This is the root of a drone's folding leg. Take the hinge pin's centre as datum, x outward, z up. The part turns 65° between lugs 27.4 mm apart, on two bushes of 8 mm outside diameter with 1 mm flanges. Inboard of x = -7 the space above z = 9 is closed. With the leg folded up, the drone's shell is less than 1 mm from the part's rounded ear, which has its centre at (30, 6) when the leg is down. A link 3 mm thick, with an 11 mm eye, acts on a 5 mm pin at (-9.5, -16.5) and pulls up to 1.26 kN in a landing. The printed leg has a tenon of 10.8 x 7.8 mm at (32.5, -18.5), its long side at 126.5° to x; its upper half, 5.4 mm long, reaches into this part. Two side plates, 25 mm apart, hold leg and part together; their 3.4 mm holes here are at (23, -20.5) and (31, -10). A landing puts 23.5 N m through the part. It works outdoors; 200 are needed a year.

The pin holes must be parallel and the link's pull is high, so the part is milled from 6061-T6 and anodised black. Outline and both reamed holes come from one set-up.

It is 25 mm wide to suit the side plates. With the flanges that makes 27 mm, which leaves 0.4 mm between the lugs. The hub has an 8 mm radius, so it clears the closed space, whose nearest edge is 11.4 mm from the pin's centre, by about 3 mm and keeps 4 mm of wall round the bushes. The ear is the tight spot: with the leg folded up it clears the shell by only about 0.5 mm, and a printed, painted shell can be out by 0.3 mm or more. At each leg's first slow folding a strip of paper must still pass between them; if it doesn't, the ear is filed back, as nothing bears on it.

A fork 7 mm wide takes the link. Its two sides are 9 mm thick, so 1.26 kN presses on the 5 mm pin holes with only 14 MPa.

A slot 8 mm wide and 5.5 mm deep, open at the part's lower outer edge, takes the upper half of the leg's tenon with 0.1 mm all round for adhesive. The leg's moment then goes partly through the slot and not only through screws. M3 threads 7 mm deep on both faces take the side plates. A 12 mm pocket, 9 mm deep, lightens each side and leaves a 7 mm web.

CAD program (CadQuery, mm):

```python
"""Knuckle."""

import math
import cadquery as cq


def polar(radius, angle):
    return radius * math.cos(math.radians(angle)), radius * math.sin(math.radians(angle))


PITCH = {2: 0.4, 3: 0.5, 4: 0.7}  # ISO metric coarse
TAP_L = 7
PIN_D = 5
BUSH = (6, 8, 8, 12)
KNUCKLE_W, KNUCKLE_HUB, FORK_W, FORK = 25, 8, 7, (-2.5, -5)
KNUCKLE = [(-2, 7), (21, 0), (34, -2), (41, -5), (44, -10), (21, -27), (13, -17), (-9, -17), (-7, 0)]
HORN, HORN_W, KNUCKLE_POCKET = ((38, -6), (30, 6)), 5, (14, -7.5, 12, 9)  # pocket: x, z, diameter, depth
KNUCKLE_SCREWS = [(23, -20.5), (31, -10)]
TENON_AT, TENON_ANGLE, TENON = (32.5, -18.5), 126.5, (11, 8)  # slot for the leg's tenon: centre; angle of its long side to x; length and width. Its lower half lies outside the part
LEVER = polar(19, -120)
LINK_EYE = 11
FRONT = (0, -1, 0)
REAR = (0, 1, 0)
RIGHT = (1, 0, 0)


def facing(way, x, y, z):
    """A place whose +Z points that way."""
    return cq.Plane(origin=(x, y, z), xDir=RIGHT, normal=way)


def turned(*profile):
    """A solid of revolution about Z through points (radius, z)."""
    return cq.Workplane("XZ").polyline(profile).close().revolve(360, (0, 0, 0), (0, 1, 0))


def tap_drill(d, depth):
    """The drill for a blind thread: its diameter, the depth of that diameter, and the length of its point."""
    core = round(d - PITCH[d], 1)
    return core, depth + 3 * PITCH[d], 0.3 * core


def tapped(d, depth):
    """A blind tapped hole down from z = 0: the thread, then the tap drill and its point."""
    core, floor, point = tap_drill(d, depth)
    return turned((0, 0), (d / 2, 0), (d / 2, -depth), (core / 2, -depth), (core / 2, -floor), (0, -floor - point))


half = KNUCKLE_W / 2
side = cq.Workplane("XZ", origin=(0, half, 0))
(x0, z0), (x1, z1) = HORN
horn = (
    side.pushPoints([((x0 + x1) / 2, (z0 + z1) / 2)])
    .slot2D(math.dist(*HORN) + HORN_W, HORN_W, math.degrees(math.atan2(z1 - z0, x1 - x0)))
    .extrude(KNUCKLE_W)
)
blank = (
    cq.Workplane("XZ", origin=(0, half, 0))
    .polyline(KNUCKLE)
    .close()
    .extrude(KNUCKLE_W)
    .union(cq.Workplane("XZ", origin=(0, half, 0)).circle(KNUCKLE_HUB).extrude(KNUCKLE_W))
    .union(cq.Workplane("XZ", origin=(0, half, 0)).pushPoints([LEVER]).circle(LINK_EYE / 2).extrude(KNUCKLE_W))
    .union(horn)
)
knuckle = (
    blank.faces("<Y")
    .wires()
    .toPending()
    .offset2D(3.2)  # the cutter's radius in every inside corner
    .offset2D(-3.2)
    .extrude(-KNUCKLE_W, combine=False)
)
knuckle = knuckle.cut(
    cq.Workplane("XZ").pushPoints([TENON_AT]).slot2D(*TENON, TENON_ANGLE).extrude(KNUCKLE_W, both=True)
)

# fork for the link
knuckle = knuckle.cut(
    cq.Workplane("XY", origin=(0, 0, FORK[1]))
    .pushPoints([(FORK[0] + FORK_W / 2 - 20, 0)])
    .slot2D(40, FORK_W)
    .extrude(-30)
)

knuckle = knuckle.cut(cq.Workplane("XZ").circle(BUSH[1] / 2).extrude(KNUCKLE_W, both=True))
knuckle = knuckle.cut(cq.Workplane("XZ").pushPoints([LEVER]).circle(PIN_D / 2).extrude(KNUCKLE_W, both=True))

screw = tapped(3, TAP_L).val()
for way in (FRONT, REAR):
    pocket = facing(way, KNUCKLE_POCKET[0], way[1] * half, KNUCKLE_POCKET[1])
    knuckle = knuckle.cut(cq.Workplane(pocket).circle(KNUCKLE_POCKET[2] / 2).extrude(-KNUCKLE_POCKET[3]))
    for x, z in KNUCKLE_SCREWS:
        place = cq.Location(facing(way, x, way[1] * half, z))
        knuckle = knuckle.cut(cq.Workplane(obj=screw.moved(place)))

result = knuckle
```
